Inside a robot wrist, a short shaft takes the drive from a bevel gear to a belt pulley. Positions are along the shaft from the point where the two bevel axes cross.

- Bevel gear: bore 10, from 12 to 25, then a 1 mm shim; 3 x 3 x 10 key. It must be clamped against the first bearing.
- First bearing: 10 x 22 x 6, from 26 to 32.
- Lip seal for a 12 mm shaft, between 32 and 40; oil on the gear side, a dry belt on the other.
- Pulley: bore 10, from 40 to 56; the same key, in line with the gear's.
- Second bearing: 10 x 22 x 6, from 56 to 62, its outer ring free to slide. The housing closes at 63.
- Torque 3.5 N m at peak, reversing; about 2,600 rpm.
- 1,500 a year.

Everything slides on from one end or the other, so one raised collar in the middle can locate it all. The collar is 12 mm across and 8 long, from 32 to 40. It is the first bearing's shoulder, the seal's track and the pulley's stop. The second bearing then holds the pulley from outside, so that end needs no screw.

A square edge on the collar could cut the seal's lip, 11.5 across when free, as it goes on. The edge at 40 therefore has a polished chamfer, 0.4 deep and 1 long, which starts at 11.2, inside the lip. That leaves 7 mm of track for the 5 mm wide seal, and a ring 0.6 wide for the pulley to stop against. The edge at 32 stays square, because the first bearing needs the whole of its shoulder. So the seal must go on from the pulley's end, once the shaft is in its first bearing, and before the pulley's key, which stands 0.2 higher than the collar.

The shaft starts at 12.5, half a millimetre inside the gear. A screw in the M4 end thread, with a 12 mm washer because its 7 mm head would sink into the gear's bore, therefore presses on the gear and clamps it through the shim to the bearing.

I turn it from 42CrMo4 and grind the seal track and both 10 mm seats, the seats to k5 (10.001 to 10.007, drawn as 10.01) for a light press in the bearings.

The weakest place is where a key seat, 1.8 deep, lies over the M4 thread. Counting only a 6.4 mm core round a 4 mm hole, 3.5 N m gives about 80 MPa in shear, which this steel bears easily. Both key seats are milled on one line.

CAD program (CadQuery, mm):

```python
"""Bend stub shaft. Z = 0 is its gear end, 12.5 from the point where the bevel axes cross."""

import math
import cadquery as cq

LEAD_IN = 0.5
PRESS = 0.01
PITCH = {4: 0.7}
KEY_W, KEY_H, KEY_LENGTH, KEY_SUNK = 3, 3, 10, 1.8  # DIN 6885
SMALL_BEARING = (10, 22, 6)  # 6900
CROSS_SEAL = (12, 19, 5)  # shaft, bore, width
BEVEL_TOE, BEVEL_BACK = 12, 26  # toe and back from the apex
BELT_FACE = 12
PULLEY_HUB = 1
BARREL_RIGHT = 38

BEVEL_LENGTH = BEVEL_BACK - BEVEL_TOE
SEAL_LEAD = (0.4, 1)  # depth and length of the polished chamfer over which the seal goes on, from the pulley's end
PULLEY_Y = BARREL_RIGHT + 2
CROSS_START = BEVEL_TOE + 0.5
pulley_length = PULLEY_HUB + BELT_FACE + 3
pulley_middle = PULLEY_HUB + 1 + BELT_FACE / 2

seat_r = (SMALL_BEARING[0] + PRESS) / 2
collar_r = CROSS_SEAL[0] / 2
collar_start = BEVEL_BACK + SMALL_BEARING[2] - CROSS_START
collar_end = PULLEY_Y - CROSS_START
length = collar_end + pulley_length + SMALL_BEARING[2]
keys = [BEVEL_LENGTH / 2, PULLEY_Y + pulley_middle - CROSS_START]

# end thread
thread_d, thread_depth = 4, 9
core_r = (thread_d - PITCH[thread_d]) / 2
core_depth = thread_depth + 2 * PITCH[thread_d]
tip = core_r * math.tan(math.radians(20))

shaft = (
    cq.Workplane("XZ")
    .polyline([
        (0, 0),
        (seat_r - LEAD_IN, 0),
        (seat_r, LEAD_IN),
        (seat_r, collar_start),
        (collar_r, collar_start),
        (collar_r, collar_end - SEAL_LEAD[1]),
        (collar_r - SEAL_LEAD[0], collar_end),
        (seat_r, collar_end),
        (seat_r, length - LEAD_IN),
        (seat_r - LEAD_IN, length),
        (0, length),
    ])
    .close()
    .revolve(360, (0, 0), (0, 1))
)

# parallel key seats, on the +X side
key_seats = (
    cq.Workplane("YZ", origin=(SMALL_BEARING[0] / 2 - KEY_SUNK, 0, 0))
    .pushPoints([(0, z) for z in keys])
    .slot2D(KEY_LENGTH, KEY_W, 90)
    .extrude(KEY_H)
)

end_thread = (
    cq.Workplane("XZ")
    .polyline([
        (0, 0),
        (thread_d / 2, 0),
        (thread_d / 2, thread_depth),
        (core_r, thread_depth),
        (core_r, core_depth),
        (0, core_depth + tip),
    ])
    .close()
    .revolve(360, (0, 0), (0, 1))
)

result = shaft.cut(key_seats).cut(end_thread)
```
